At each end of a motion platform's strut sits a small universal joint, and this piece joins the strut to the joint's cross. Datum is the joint's centre, with z along the strut. The cross is 9 mm wide along y and carries a 4.76 mm pivot at each side, which needs a seat reaching from 4.8 to 8.5 mm out and must be held there. The strut presents a 4.76 mm round end, up to 3.7 mm long, that enters at z = 12.5 mm and must be gripped without play. The opposite fork's ears begin 5.4 mm out along x, are 7 mm wide and reach z = 2.8 mm; from 3.5 mm out along y its round body is notched down to z = −5.7 mm for this piece's ears. The joint leans up to 18.6° about y and swings up to 11.2° about x at the ends of the drives' strokes, and 21.5° and 12.8° with the drives' rubber buffers pressed in. Strut force is 65 N either way, at 30 Hz. Dry air; 720 a year.

Clearance shapes this piece more than load does. The ears are 3.7 mm thick with a 9.6 mm slot, which leaves 0.3 mm each side of the cross. The slot's floor lies 5.8 mm from the centre; at 18.6° of lean its edge is still 1.3 mm above the opposite ears, and about 0.7 mm with 11.2° of swing added. With the buffers pressed in, at 21.5° and 12.8°, about 0.3 mm is left, and the ears' chamfered tips clear their notches by about as much.

An M1.6 screw from the side holds each pivot. Round the pivot bores, less the screw's hole, the two ears keep 2 × 2.0 × 3.7 − 1.6 × 2.0 = 11.6 mm² each, so 33 N gives about 3 MPa.

The strut's end sits in a 4.8 mm bore; the upper one stops on the bore's shoulder, the lower one on its own collar. Two 0.6 mm saw cuts free half of that end as a jaw, still joined at one corner, and an M1.6 screw draws it shut.

303 stainless is milled from bar. It takes these fine threads well, and 720 a year wouldn't repay a mould.

CAD program (build123d, mm):

```python
"""Strut fork. z runs along the strut, y through the ears. Its throat clears the other fork's ears wherever the drives stand."""

from build123d import *

CLEARANCE = {1.6: 1.8, 2: 2.4, 2.5: 2.9, 3: 3.4, 4: 4.5, 5: 5.5, 6: 6.6}
COUNTERBORE = {1.6: 3.3, 2: 4.2, 2.5: 5.5, 3: 6, 4: 7.5, 5: 9.5}
LARGE_L = 7.62
LARGE_BORE = 4.8
LARGE_RELIEF = 4.3
PIVOT_GAP, EAR_GAP, SEAT_LEAD_IN = 0.2, 0.3, 0.2
SPIDER_W = 9
SLIT_W = 0.6
STRUT_FORK_W, STRUT_FORK_T, THROAT, THROAT_FILLET, STRUT_FORK_L, SHOULDER = 17, 8.8, 5.8, 1.6, 12.5, 3
STRUT_EAR_TIP = 3.4
EAR_CHAMFER = 2.4
EAR_SCREW_Y = 6.6
JAW_Z, JAW_SAW_D, JAW_SAW_Y, JAW_SCREW_Y, JAW_SCREW_Z, JAW_SEAT = 7.2, 16, -1.5, 4.4, 10.1, 2.7


def mouth(at, out):
    """The place of a hole or screw: its z axis points out of the metal."""
    return Location(Plane(origin=at, z_dir=out))


SIDES = (1, -1)
STRUT_FORK_SLOT = SPIDER_W + 2 * EAR_GAP
TWIST_SEAT = (LARGE_L - PIVOT_GAP) / 2
JAW_SAW_Z = JAW_Z + JAW_SAW_D / 2
EAR_MOUTHS = [mouth((STRUT_FORK_T / 2, side * EAR_SCREW_Y, 0), (1, 0, 0)) for side in SIDES]
JAW_SEAT_AT = mouth((JAW_SEAT, JAW_SCREW_Y, JAW_SCREW_Z), (1, 0, 0))


class SteppedHole(BasePartObject):
    """A round hole by its rows of diameter and depth, at each current location."""

    def __init__(self, *rows):
        corners = [(0, 0, -rows[0][1]), *((d / 2, 0, -depth) for d, depth in rows)] + [(0, 0, -rows[-1][1])] * bool(rows[-1][0])
        super().__init__(part=Solid.revolve(Face(Wire.make_polygon(corners)), 360, Axis.Z), mode=Mode.SUBTRACT)


def counterbored_hole(m, seat, through, above=0):
    SteppedHole((COUNTERBORE[m], -above), (COUNTERBORE[m], seat), (CLEARANCE[m], seat), (CLEARANCE[m], through))


def pivot_seat(bore, depth, relief, through):
    """For the strut's round end. The upper one is itself a spring pivot: its outer ring stops on the shoulder, and its springs stay clear in the relief."""
    SteppedHole((bore + 2 * SEAT_LEAD_IN, 0), (bore, SEAT_LEAD_IN), (bore, depth), (relief, depth), (relief, through))


def strut_fork_outline():
    """Seen along the other cardan axis: x across the ears, y along the strut."""
    wide, slot = STRUT_FORK_W / 2, STRUT_FORK_SLOT / 2
    half = [(slot, THROAT), (slot, -STRUT_EAR_TIP), (wide, -STRUT_EAR_TIP), (wide, STRUT_FORK_L - SHOULDER), (wide - SHOULDER, STRUT_FORK_L)]
    with BuildSketch() as outline:
        Polygon(*half, *((-x, y) for x, y in half[::-1]), align=None)
        fillet([v for v in outline.vertices() if abs(v.Y - THROAT) < 0.1], THROAT_FILLET)
    return outline.sketch


with BuildPart() as part:
    with BuildSketch(Plane.YZ):
        add(strut_fork_outline())
    extrude(amount=STRUT_FORK_T / 2, both=True)
    chamfer(part.edges().group_by(Axis.Z)[0].filter_by(Axis.Y), EAR_CHAMFER)
    Cylinder(LARGE_BORE / 2, STRUT_FORK_W, rotation=(90, 0, 0), mode=Mode.SUBTRACT)
    with Locations((0, 0, STRUT_FORK_L)):
        pivot_seat(LARGE_BORE, TWIST_SEAT, LARGE_RELIEF, STRUT_FORK_L)
    with Locations(*EAR_MOUTHS):
        SteppedHole((1.6, 0), (1.6, STRUT_FORK_T / 2))  # M1.6
    with BuildSketch(Plane.YZ):  # sawn half across, and along to well past the seat: an M1.6 screw draws the freed jaw onto the strut's end
        with Locations((JAW_SAW_Y + STRUT_FORK_W / 2, JAW_SAW_Z)):
            SlotCenterToCenter(STRUT_FORK_W, JAW_SAW_D)
    extrude(amount=SLIT_W / 2, both=True, mode=Mode.SUBTRACT)
    with Locations((SLIT_W / 2, 0, JAW_Z)):
        Box(STRUT_FORK_T, STRUT_FORK_W, SLIT_W, align=(Align.MAX, Align.CENTER, Align.MIN), mode=Mode.SUBTRACT)
    with Locations(JAW_SEAT_AT):
        counterbored_hole(1.6, 0, JAW_SEAT, above=STRUT_FORK_T)
        SteppedHole((1.6, JAW_SEAT), (1.6, STRUT_FORK_T))

result = part.part
```
